This cap closes the shaft end of a stepper motor and bolts it to the machine. Depths run back from the mounting face, positions from the shaft axis.

- Machine: NEMA 23, pilot 38.1 +0/-0.05 mm, 1.6 mm high; M5 cap screws on a 47.14 mm square, keyed from behind.
- Ball bearing 26 × 8 mm, from 1 to 9 mm deep, then a 26 × 1.2 bore circlip (groove 27.2 × 1.3). A sleeve backs its 15.1 mm inner ring from the front during pressing.
- Stator from 11 mm: 56.4 mm square, corners recessed 9.8 mm, bore 35.15 mm. The rotor runs in it with 0.075 mm of air.
- Winding insulator: octagonal ring, 51.3 mm across flats, open 37.9 mm across inside, reaching 6 mm into the cap.
- M3 screws at (±15.5, ±25.2), heads 5.6 × 2.4 mm, below the face.

Loads are 3 N m, and 75 N sideways 20 mm ahead. Dusty air, 80 °C. 30,000 a year.

The air gap rules this part: bearing and stator bore must share one axis. I die cast it in A380, then turn the 26.01 mm bearing seat and a 35.16 mm spigot, 1.5 mm high, in one chucking. The spigot enters the stator's bore.

The flange is 5 mm thick. Behind it the corners are recessed 9.8 mm, so an 8.5 mm M5 head clears by 0.9 mm. The winding room is 7.5 mm deep, 1.5 mm more than the insulator needs, and its wall is 1.8 mm at the corner recesses. Draft is 1 degree outside and 3 degrees inside.

The shaft hole is 17 mm, wide enough for a sleeve on the 15.1 mm inner ring, and leaves a lip that stops the outer ring. The M3 heads sink into pockets 2.7 mm deep, 0.3 mm below the face. The pockets run out to the flange's edge. Pilot, seat and spigot stay free of paint.

The model, in build123d:

```python
"""Front cap."""

import math
from build123d import *

CAP_FRAME = 56.6  # the castings at their parting line
RECESS = 9.8  # corner recesses, room for M5 heads behind the ears
RECESS_R = 5
SHOULDER_R = 1
OUTER_DRAFT = 1
INNER_DRAFT = 3
FRONT_CAP_L = 11
TIE_X, TIE_Y = 15.5, 25.2  # axes of the four M3 tie screws
TIE_PLACES = [(sx * TIE_X, sy * TIE_Y) for sx, sy in ((1, 1), (-1, 1), (-1, -1), (1, -1))]
LEAD_IN = 0.4
FLANGE_T = 5
FLANGE_R = 2.5
MOUNT_PITCH = 47.14
MOUNT_HOLE = 5.1
PILOT_D = 38.08  # NEMA 23 pilot, 38.1 +0/-0.05
PILOT_H = 1.6
ROTOR_D = 35
AIR_GAP = 0.075  # between the ground rotor and the honed bore; fits, run-out and heat take 0.04 of it at most
BORE_D = ROTOR_D + 2 * AIR_GAP
POLES = 8
POLE_STEP = 360 / POLES
OCTAGON_CORE = 12.6  # every octagon's corner radius is its apothem less this
GROOVE_AT, GROOVE_W, GROOVE_DEPTH = 10, 2.4, 0.35  # two grooves in each flat of the stator; the cap has none
STACK_FRONT = -FRONT_CAP_L
BEARING_W = 8
CLIP_GROOVE_D, CLIP_GROOVE_W = 27.2, 1.3  # DIN 472, 26 x 1.2
SEAT_D = 26.01
FRONT_BEARING = -1  # z of the bearing's front face
POCKET = 26.2  # apothem of the room for the end turns
FRONT_POCKET_DEPTH = 7.5
POCKET_R = 0.6
BOSS_D = 36
SPIGOT_D, SPIGOT_H, SPIGOT_L = BORE_D + 0.01, 1.5, 1.8  # a snug fit, which the tie screws draw home
FRONT_SHAFT_HOLE = 17  # lets a sleeve back the inner ring while the shaft is pressed in
TIE_HOLE, TIE_POCKET_W, TIE_POCKET_DEPTH = 3.4, 6.2, 2.7
EDGE_R = 0.5


def turned(point, angle):
    """A point, or a corner with its radius, turned about the origin."""
    c, s = math.cos(math.radians(angle)), math.sin(math.radians(angle))
    return (point[0] * c - point[1] * s, point[0] * s + point[1] * c, *point[2:])


def outline(corners):
    """A polygon of (x, y, radius) corners."""
    with BuildSketch(mode=Mode.PRIVATE) as sketch:
        Polygon(*[c[:2] for c in corners], align=None)
        for radius in sorted({c[2] for c in corners} - {0}):
            spots = [Vector(c[:2]) for c in corners if c[2] == radius]
            fillet([v for v in sketch.vertices() if any((Vector(v) - s).length < 1e-4 for s in spots)], radius)
    return sketch.sketch


def frame_corners(size, grooves=False):
    """The square with recessed corners that stator and cap share."""
    half = size / 2
    flat = half - RECESS
    vees = [corner for at in (-GROOVE_AT, GROOVE_AT) for corner in
            ((half, at - GROOVE_W / 2, 0), (half - GROOVE_DEPTH, at, 2), (half, at + GROOVE_W / 2, 0))]
    side = (vees if grooves else []) + [(half, flat, SHOULDER_R), (flat, flat, RECESS_R), (flat, half, SHOULDER_R)]
    return [turned(corner, 90 * k) for k in range(4) for corner in side]


def octagon_corners(apothem):
    tip = (apothem / math.cos(math.pi / POLES), 0, apothem - OCTAGON_CORE)
    return [turned(tip, POLE_STEP * (k + 0.5)) for k in range(POLES)]


def coil_room(depth):
    """The room for the end turns round a bearing boss, from z = 0 downward."""
    with BuildPart(mode=Mode.PRIVATE) as room:
        extrude(outline(octagon_corners(POCKET)), amount=-depth, taper=INNER_DRAFT)
        with BuildSketch():
            Circle(BOSS_D / 2)
        extrude(amount=-depth, taper=-INNER_DRAFT, mode=Mode.SUBTRACT)
        fillet(room.edges().group_by(Axis.Z)[0], POCKET_R)
    return room.part


def bearing_boss(floor):
    """The spigot for the stator's bore, and the turned cuts round it and in it; the stator lies on z = 0."""
    with BuildPart(mode=Mode.PRIVATE) as spigot:
        Cylinder(SPIGOT_D / 2, SPIGOT_H, align=(Align.CENTER, Align.CENTER, Align.MIN))
        chamfer(spigot.edges().sort_by(Axis.Z)[-1], LEAD_IN)
    with BuildPart(mode=Mode.PRIVATE) as cuts:
        with BuildSketch(Plane.XZ):
            Polygon((0, floor), (SEAT_D / 2, floor), (SEAT_D / 2, SPIGOT_H - LEAD_IN), (SEAT_D / 2 + LEAD_IN, SPIGOT_H), (0, SPIGOT_H), align=None)
            with Locations((SPIGOT_D / 2, SPIGOT_H - SPIGOT_L)):
                Rectangle(2, SPIGOT_L, align=Align.MIN)
        revolve(axis=Axis.Z)
    return spigot.part, cuts.part


def front_cap_body():
    """The front cap as the die forms it, without machining stock; the flange face is z = 0."""
    with BuildPart() as cap:
        with BuildSketch():
            RectangleRounded(CAP_FRAME, CAP_FRAME, FLANGE_R)
        extrude(amount=-FLANGE_T, taper=OUTER_DRAFT)
        fillet(cap.edges().group_by(Axis.Z)[0], EDGE_R)
        extrude(outline(frame_corners(CAP_FRAME)), amount=-FRONT_CAP_L, taper=OUTER_DRAFT)
        with Locations(FRONT_SEAT):
            add(coil_room(FRONT_POCKET_DEPTH), mode=Mode.SUBTRACT)
    return cap.part


FRONT_SEAT = Location((0, 0, -FRONT_CAP_L), (180, 0, 0))

floor = STACK_FRONT - FRONT_BEARING
spigot, cuts = bearing_boss(floor)
with BuildPart() as cap:
    add(front_cap_body())
    Cylinder(PILOT_D / 2, PILOT_H, align=(Align.CENTER, Align.CENTER, Align.MIN))
    chamfer(cap.edges().group_by(Axis.Z)[-1], LEAD_IN)
    with Locations(FRONT_SEAT):
        add(spigot)
        add(cuts, mode=Mode.SUBTRACT)
    with Locations((0, 0, FRONT_BEARING - BEARING_W - CLIP_GROOVE_W / 2)):
        Cylinder(CLIP_GROOVE_D / 2, CLIP_GROOVE_W, mode=Mode.SUBTRACT)
    Hole(FRONT_SHAFT_HOLE / 2)
    with GridLocations(MOUNT_PITCH, MOUNT_PITCH, 2, 2):
        Hole(MOUNT_HOLE / 2)
    with Locations(TIE_PLACES):
        Hole(TIE_HOLE / 2)
    with BuildSketch():  # pockets for the tie screws' heads, open to the edge
        for x, y in TIE_PLACES:
            with Locations((x, y + math.copysign(TIE_POCKET_W / 2, y))):
                SlotCenterToCenter(TIE_POCKET_W, TIE_POCKET_W, rotation=90)
    extrude(amount=-TIE_POCKET_DEPTH, mode=Mode.SUBTRACT)

result = cap.part
```
